- A chiller's two hose ports stand upright through its deck in PTFE bushes, with 0.2 mm of play to each side. Thin pipes are welded to their lower ends. When someone tightens a hose, the port must not turn and twist its pipe; this part prevents that.
- Datum: midway between the ports, on top of the bushes' flanges, where the part lies.
- The ports are 80 mm apart. Each has a hexagonal collar, 27 mm across flats, from 0 to 12 mm up. Chamfers take 1.3 mm off the height of its corners at both ends. Two flats of each collar lie square to the line between the ports.
- Above the collars the ports are 21.3 mm across and wear foam sleeves of 60 mm diameter.
- The part is dropped over both ports from above.
- Load: 40 N m from a spanner on either port.
- The ports get as cold as -80 °C and should not chill the deck.
- 150 a year.

Each port can hold the other. A plate with two hexagonal holes turns a spanner's torque into a side force on the second port: 40 / 0.08 = 500 N, which its bush takes. Neither pipe has to resist the torque.

- **Material:** acetal, cut flat from sheet. It is strong enough, and it conducts far less cold than a metal plate would.
- **Thickness:** 12 mm uses the collars' full height and ends flush under the foam sleeves. Because of the holes' clearance, each flat presses only beside one corner, where the chamfers leave 9.4 mm of height. Acetal yields near 65 MPa, and at that pressure a strip 40,000 / (6 x 9.4 x 65 x 7) = 1.6 mm wide on each flat carries the torque. Each flat has 7.8 mm from its middle to its corner, so the plate holds, but the full 40 N m may leave marks in it.
- **Holes:** 27.4 mm across flats, or 0.2 mm clearance a side. The plate drops on easily, and a port turns only about 1.5° before it is held. At -80 °C the plate shrinks by up to 107 x 100 x 0.0001 = 1.1 mm across both holes, 0.7 mm more than their clearance. It then draws each port inward by up to 0.35 mm: the bush's play gives 0.2 mm, and its soft PTFE is squeezed by the rest.
- **Outline:** a slot shape, 134 x 54 mm, leaves 11 mm beside the hexagons' corners. Bending there reaches 40,000 x 27 / 125,800 = 9 MPa.

The part in CadQuery (millimetres):

```python
"""Port yoke. Keys the two ports' collars to each other, so that a spanner on a hose twists neither pipe"""

import math

import cadquery as cq

RETURN_Y = 110
SUPPLY_Y = 190
PORT_FLATS = 27
PORT_COLLAR = 12

corner_radius = (PORT_FLATS / 2 + 0.2) / math.cos(math.radians(30))
hexagon = [
    (
        corner_radius * math.cos(math.radians(angle)),
        corner_radius * math.sin(math.radians(angle)),
    )
    for angle in range(0, 360, 60)
]

yoke = (
    cq.Workplane("XY")
    .slot2D(SUPPLY_Y - RETURN_Y + 2 * PORT_FLATS, 2 * PORT_FLATS, angle=90)
    .extrude(PORT_COLLAR)
)
for y in (-(SUPPLY_Y - RETURN_Y) / 2, (SUPPLY_Y - RETURN_Y) / 2):
    yoke = yoke.cut(
        cq.Workplane("XY", origin=(0, y, 0))
        .polyline(hexagon)
        .close()
        .extrude(PORT_COLLAR)
    )

result = yoke
```
